A drone's camera head hangs between two arms, with a cable and screws exposed on their outsides. Each side needs a cover against spray and wind. Heights are from the tilt axis, widths from the middle plane.

- The starboard arm's outer face is at 43.5 mm. It has M2.5 threads 8 mm ahead at height 24 and 8 mm behind at height 44. The opposite arm is the same, turned half round about the vertical.
- The arm ends 17 mm below the axis. The cable on it reaches out to 47.7 mm.
- The head turns inside 38.5 mm, up to the arms' bridge at height 55.
- Above the bridge the covers meet and surround a housing that doesn't turn with them: 42 mm across from height 67, widening to 54 mm at 89.5.
- The gimbal retracts through an opening 52 mm to each side.
- 800 a year, two per aircraft.

Because the two arms match when turned half round, one shape serves both sides. That makes 800 pieces a year from one tool, enough for injection moulding. Polycarbonate stands up to knocks at a wall of 1.6 mm. An inside stepped in horizontally by that much would keep it only where the skin stands upright: the wall would thin to 1.1 mm on the shoulder between heights 63 and 75, and to 0.7 mm just above the foot. So the inside has sections of its own, drawn further in at these slopes. The wall measures 1.6 mm square to the skin, and up to 2 mm where slopes meet.

The cover reaches 49.5 mm out, which clears the cable inside and leaves 2.5 mm to the opening. Its inner edge follows two levels: 39.5 mm out beside the head, then in to the middle plane from height 57, where the halves meet with a 0.3 mm gap. The mould's parting is stepped to suit.

The foot is closed. The top is open and stops at about height 84, with over 3 mm round the housing, so nothing rubs as the yoke pans.

Two bosses stand on the arm's face, so the screws clamp plastic against metal and don't bend the skin. Their heads lie in recesses.

CAD program (build123d, mm):

```python
"""Yoke cover. The starboard half; the same piece, turned round, is the port half."""

import math
from build123d import *

DRAFT = 0.5
BRIDGE_Z = (55, 62)
YOKE_Y = (39.5, 43.5)
COVER_ROWS = [(-27, 7, 45.5, 3), (-23, 15, 47.5, 5), (-14, 23.5, 49, 7), (0, 27, 49.5, 8), (25, 24, 49.5, 8), (45, 23, 49, 10), (54, 24, 48, 12), (63, 26, 46, 16), (75, 27, 34, 24), (84, 27, 28, 26)]  # z, half length, half width, corner
COVER_ROOM_ROWS = [(-27, 6.6, 44.5, 1.9), (-21.7, 14, 46.1, 3.5), (-13.2, 22, 47.4, 5.4), (0, 25.35, 47.9, 6.4), (25, 22.4, 47.9, 6.4), (45, 21.4, 47.4, 8.4), (54, 22.35, 46.35, 10.4), (62.2, 24.15, 44.5, 14.2), (74, 25.3, 32.7, 22.2), (84, 25.4, 25.6, 24.5)]  # the inside, a wall from the skin, measured square to it
COVER_WALL, COVER_SCREWS = 1.6, [(-8, 24), (8, 44)]
CUT = Mode.SUBTRACT


def cut(*solids):
    add(list(solids), mode=CUT)


def outline(points, r=0):
    face = Face(Wire.make_polygon(points))
    return face.fillet_2d(r, face.vertices()) if r else face


def rod(a, b, d, end_d=None):
    way = Vector(b) - Vector(a)
    plane = Plane(a, z_dir=way)
    return Solid.make_cone(d / 2, end_d / 2, way.length, plane) if end_d else Solid.make_cylinder(d / 2, way.length, plane)


def moulded(skin, rooms):
    with BuildPart() as part:
        add(skin)
        cut(*rooms)
    return part.part


DRAFT_SLOPE = math.tan(math.radians(DRAFT))


def half_section(long, half, r, spot):
    """From the middle plane to a side with rounded corners, drafted; spot(along, y) places its points."""
    lean = half * DRAFT_SLOPE
    face = outline([spot(-long, 0), spot(long, 0), spot(long - lean, half), spot(lean - long, half)])
    return face.fillet_2d(r, [v for v in face.vertices() if v.Y > 1])


def cover_loft(rows, wall=0):
    """Its foot is closed and its top open; both lean with the draft."""
    ends = {0: (wall - 0.8, 0.018), len(rows) - 1: (wall / 3, -0.018)}  # shift, slope
    sections = [half_section(long, half, r, lambda x, y: (x, y, z + shift + slope * y)).outer_wire()
                for k, (z, long, half, r) in enumerate(rows) for shift, slope in [ends.get(k, (0, 0))]]
    return Solid.make_loft(sections, ruled=True)


def cover_zone():
    """What the cover keeps of its loft: the head swings in the rest."""
    seam = [(YOKE_Y[0], -60), (YOKE_Y[0], BRIDGE_Z[0] + 2), (0.15, BRIDGE_Z[0] + 2.5), (0.15, 110)]
    return Solid.extrude(outline([(-45, y, z) for y, z in seam + [(65, 110), (65, -60)]]), (90, 0, 0))


def yoke_cover_mould():
    with BuildPart() as skin:
        add(cover_loft(COVER_ROWS) & cover_zone())
        cut(*(rod((x, YOKE_Y[1] + 3, z), (x, 60, z), 5.2, 5.6) for x, z in COVER_SCREWS))
    room = cover_loft(COVER_ROOM_ROWS, COVER_WALL).cut(*(rod((x, YOKE_Y[1], z), (x, 60, z), 8, 8.6) for x, z in COVER_SCREWS))
    return skin.part, [room, *(rod((x, 40, z), (x, YOKE_Y[1] + 3, z), 2.8) for x, z in COVER_SCREWS)]


result = moulded(*yoke_cover_mould())
```
